Design the housing for the electronics that run a wing drive and feed the reaction wheels. Ten a year, two per satellite.

Datum is the middle of its footprint on the wall. The nearest units stand 197 mm away along the length, one on each side. M5 inserts are at ±180 mm along and ±75 mm across.

Inside go four cards of 90 × 64 mm, side by side, with M3 holes on 80 × 54 mm. Wiring rises 32 mm above them. Two cards get hot; an 8.5 mm soft pad under each must be squeezed to 8 mm against the housing.

Ten sealed M16x1.5 panel sockets, with nuts 19 mm across flats, face one long side. A flat lid closes the top.

There is no air to cool it; heat leaves through the wall. The filled box weighs about 3 kg, and launch gives 20 g.

Heat must flow from the pads through the floor into the wall, so floor and walls are one piece, milled from 6061-T6 plate in two set-ups. Five pairs a year don't pay for a casting tool.

The body is 340 × 190 × 56 mm with 5 mm floor and walls. The floor runs out 20 mm at each end as feet, 380 mm in all, which keeps 7 mm to the next unit. Four screws share 3 kg × 196 = 590 N.

Sixteen posts, 8 mm high and tapped M3, hold the cards and set the pads' squeeze. The ten socket threads sit 40 mm up, 28 or 29 mm apart, which leaves at least 6 mm between the nuts' corners. A 5 mm wall gives them three full turns.

The pocket's corners have a 24 mm radius. A stout cutter can mill them, and they leave solid metal for the lid's four M4 threads.

The model, in build123d:

```python
"""Drive box."""

from functools import cache
from build123d import *

CARD_HOLES = (40, 27)
CARD_RISE = 8
BOX = (340, 190, 56)
BOX_WALL = 5
BOX_FLOOR = 5
BOX_CORNER = 24
BOX_THREADS = (8, 11)
BOX_CARDS, BOX_CARD_Y = (114, 38), 15  # fuse card and driver card; the main channel lies one side of the middle, the backup the other
BOX_SOCKETS = {"supply": 130, "wheel": 101, "motor": 72, "sensors": 43, "computer": 14}
UNIT_FOOT = 20
SOCKET_Z = 40
UP = (Align.CENTER, Align.CENTER, Align.MIN)
PITCH = {3: 0.5, 4: 0.7, 5: 0.8, 6: 1, 8: 1.25}
CLEAR = {3: 3.4, 4: 4.5, 5: 5.5, 6: 6.6, 8: 9}
SOCKET_THREAD = (16, 1.5)
PLUS_Y = (0, 1, 0)
PLUS_Z = (0, 0, 1)
MINUS_Z = (0, 0, -1)


def corners(x, y, z=0):
    return [(-x, -y, z), (x, -y, z), (x, y, z), (-x, y, z)]


def span(size):
    return -size / 2, size / 2


def boss(d, length, feet=((0, 0, 0),), way=PLUS_Z, mode=Mode.ADD):
    with Locations(*[Plane(origin=foot, z_dir=way).location for foot in feet]):
        Cylinder(d / 2, length, align=UP, mode=mode)


def bore(d, depth, mouths=((0, 0, 0),), way=PLUS_Z):
    boss(d, depth, mouths, way, Mode.SUBTRACT)


def blind_thread(m, depth, mouths, way=PLUS_Z):
    bore(m, depth, mouths, way)
    bore(m - PITCH[m], depth + 3 * PITCH[m], mouths, way)


BOX_CARD_HOLES = [(side * at + y, BOX_CARD_Y + x, BOX_FLOOR + CARD_RISE) for side in (-1, 1) for at in BOX_CARDS for x, y, _ in corners(*CARD_HOLES)]
BOX_LID_HOLES = corners(BOX[0] / 2 - 6, BOX[1] / 2 - 6)


def unit_feet(length, width, ends=2, sides=0):
    at_ends = [(x, round((k / (ends - 1) - 0.5) * (width - 2 * UNIT_FOOT)), 0) for x in span(length + UNIT_FOOT) for k in range(ends)]
    return at_ends + [(round(((k + 0.5) / sides - 0.5) * length), y, 0) for y in span(width + UNIT_FOOT) for k in range(sides)]


@cache
def make_drive_box():
    length, width, height = BOX
    with BuildPart() as box:
        Box(*BOX, align=UP)
        Box(length + 2 * UNIT_FOOT, width, BOX_FLOOR, align=UP)
        with BuildSketch(Plane.XY.offset(BOX_FLOOR)):
            RectangleRounded(length - 2 * BOX_WALL, width - 2 * BOX_WALL, BOX_CORNER)
        extrude(amount=height, mode=Mode.SUBTRACT)
        boss(7, CARD_RISE, BOX_CARD_HOLES, MINUS_Z)
        blind_thread(3, BOX_THREADS[0], BOX_CARD_HOLES, MINUS_Z)
        blind_thread(4, BOX_THREADS[1], [(x, y, height) for x, y, _ in BOX_LID_HOLES], MINUS_Z)
        bore(SOCKET_THREAD[0], BOX_WALL, [(side * x, -width / 2, SOCKET_Z) for side in (-1, 1) for x in BOX_SOCKETS.values()], PLUS_Y)
        bore(CLEAR[5], BOX_FLOOR, unit_feet(length, width))
    return box.part


result = make_drive_box()
```
